We need the main beam of a 500 kg vacuum sheet lifter. It carries everything and also stores the vacuum, at least 9 litres down to -80 kPa.

Datum: the beam's middle, x along it.
- It hangs from two clamps at x = ±207.
- Three closed sleeves, 82 mm square inside, slide along it with about 1 mm of play a side. The outer two bring 1.8 kN each, which acts as far out as x = ±982. It must survive three times that.
- Sealing plates 70.8 mm square, corners R5, go inside at x = ±955.
- Fittings with 21.8 mm spigots enter the rear face at mid-height at x = 260, 360, 410 and ±593, and the underside at x = 260.
- M8 stop screws stand on top at x = ±982, held by nuts welded inside the beam.

Stay within x = ±1090. Indoor workshop; 200 a year.

The sleeves ask for an 80 mm square outside, and the sealing plates for a bore just over 70.8 mm. Standard 80 x 80 x 4 tube in S235 gives both: its 72 mm bore leaves the plates 1.2 mm of play in all, which the weld closes. Between them it holds 5160 mm² x 1910 mm = 9.9 litres.

The weakest section is at x = 260, where the underside is drilled: 1.8 kN x 0.72 m / 22 cm³ = 59 MPa, or 177 MPa at three times the load, below the yield of 235.

The tube is sawn to 2000 mm, which leaves 18 mm beyond the stop screws. All holes are drilled in a jig: six of 22 mm for the spigots and two of 8.5 mm on top. The side holes lie at mid-height, where bending stress is lowest. Nothing needs machining over the length, since the sleeves run on the tube as it comes.

CAD program (OpenSCAD, mm):

```openscad
// Beam.

$fn = 96;

eps = 0.01;

BEAM_SIDE = 80;
BEAM_WALL = 4;
BEAM_RADIUS = 9;
BEAM_L = 2000;
BEAM_HALF = BEAM_SIDE / 2;
END_STOP_X = 982;
VALVE_PORT_X = 260;
PUMP_PORT_X = 360;
SENSE_PORT_X = 410;
BOSS_HOLE = 22;
INNER_STOP_X = 593;
END_STOP_HOLE = 8.5;
SIDES = [-1, 1];

module rounded_square(side, radius) {
    offset(r = radius)
        square(side - 2 * radius, center = true);
}

module square_tube(side, wall, radius, length) {
    rotate([90, 0, 90])
        linear_extrude(height = length, center = true)
            difference() {
                rounded_square(side, radius);
                rounded_square(side - 2 * wall, radius - wall);
            }
}

// A drill through one wall, from the outer face at z = 0 down along -z.
module wall_drill(d) {
    translate([0, 0, -BEAM_WALL - eps])
        cylinder(d = d, h = BEAM_WALL + 2 * eps);
}

module side_hole(x, d) {
    translate([x, BEAM_HALF, 0])
        rotate([-90, 0, 0])
            wall_drill(d);
}

module top_hole(x, d) {
    translate([x, 0, BEAM_HALF])
        wall_drill(d);
}

module bottom_hole(x, d) {
    translate([x, 0, -BEAM_HALF])
        rotate([180, 0, 0])
            wall_drill(d);
}

difference() {
    square_tube(BEAM_SIDE, BEAM_WALL, BEAM_RADIUS, BEAM_L);

    // valve, pump, drain, pump's switch
    side_hole(VALVE_PORT_X, BOSS_HOLE);
    side_hole(PUMP_PORT_X, BOSS_HOLE);
    bottom_hole(VALVE_PORT_X, BOSS_HOLE);
    side_hole(SENSE_PORT_X, BOSS_HOLE);

    for (s = SIDES) {
        side_hole(s * INNER_STOP_X, BOSS_HOLE);
        top_hole(s * END_STOP_X, END_STOP_HOLE);
    }
}
```
